Between shoulder and elbow of a robot arm, two aluminium end flanges have to be joined into one stiff link.
- The flanges have facing sockets, 77.5 mm in diameter and 24 mm deep. Their floors are 291 mm apart and have 72 mm openings.
- A 3 mm pin comes radially through each flange, 5.5 mm from the socket's floor, and ends 35.5 mm from the axis. Both pins lie on the same side and set the angle.
- Wires run through the inside.
- A 5 kg load 0.75 m beyond the middle of this link may sag by 0.2 mm at most through its bending.
- In a hard stop it sees 300 Nm, as bending or as twist.
- It shows, and stands in a workshop (IP54).
- 5,000 a year.

Sag decides the section. A tube of 80 × 4 mm has a second moment of 691,000 mm⁴, and the 5 kg load then sags about 0.17 mm. With a 2 mm wall it would be 0.31 mm.

Drawn 6063 tube needs only its ends turned: to 77.44 mm over 24.2 mm, which leaves 0.03 mm for glue all round in the sockets. There the wall is 2.7 mm, and 300 Nm of bending gives 26 MPa before the pin holes.

Glue carries the load. Under 300 Nm of twist it sees 300,000/(2π × 38.75² × 24) = 1.3 MPa. Bending is worse: 300,000/(π × 38.75² × 24) = 2.6 MPa, along the tube at the top and bottom of the socket. Structural epoxy holds well over 10 MPa on clean aluminium. The pins only clock the two ends, through 3.03 mm holes on one line. The bore stays at 72 mm, flush with the flanges' openings, so the wires meet no step there. Only the pins' tips stand 0.5 mm into it, and the wires are taped to the wall opposite. Bare 6063 stands up to workshop air.

The part in FreeCAD (millimetres):

```python
"""Upper arm tube."""

import math
import FreeCAD as App
import Part
from FreeCAD import Vector

UPPER_ARM = 425
SHOULDER_OFFSET = 138
SLIP = 0.015  # off a pilot
BOND = 0.03  # glue line
LEAD_IN = 0.5
PIN_D, PIN_BACK = 3, 3  # clocks a coupling
LARGE_SEAM = -62.5
SIDE_PORT = SHOULDER_OFFSET + LARGE_SEAM
TUBE_R, TUBE_WALL, TUBE_SOCKET, TUBE_FLARE, TUBE_END = 40, 4, 38.75, 15.5, -8.5


def chamfered(profile):
    """The corners of a profile of (r, z) or (r, z, chamfer)."""
    corners = []
    for k, (r, z, *size) in enumerate(profile):
        for other in (profile[k - 1], profile[(k + 1) % len(profile)]) if size else ():
            share = size[0] / math.dist((r, z), other[:2])
            corners.append((r + (other[0] - r) * share, z + (other[1] - z) * share))
        if not size:
            corners.append((r, z))
    return corners


def section(profile):
    """A half section, to be revolved about z."""
    points = [Vector(-r, 0, z) for r, z in chamfered(profile)]
    return Part.Face(Part.makePolygon(points + points[:1]))


UPPER_TUBE_LENGTH = UPPER_ARM - 2 * (SIDE_PORT + TUBE_END)


def tube_end():
    fit, length = TUBE_SOCKET - BOND, TUBE_FLARE - TUBE_END + 0.2
    return [(TUBE_R - TUBE_WALL, 0, 0.3), (fit, 0, LEAD_IN), (fit, length), (TUBE_R, length + 0.3)]


def upper_arm_tube_profile():
    return tube_end() + [(r, UPPER_TUBE_LENGTH - z, *size) for r, z, *size in reversed(tube_end())]


UPPER_TUBE_PINS = [Vector(TUBE_SOCKET + 0.1, 0, z) for z in (-PIN_BACK - TUBE_END, UPPER_TUBE_LENGTH + PIN_BACK + TUBE_END)]

tube = section(upper_arm_tube_profile()).revolve(Vector(0, 0, 0), Vector(0, 0, 1), 360)
for place in UPPER_TUBE_PINS:
    tube = tube.cut(Part.makeCylinder(PIN_D / 2 + SLIP, TUBE_WALL + 0.1, place, Vector(-1, 0, 0)))

result = tube
Part.show(result)
```
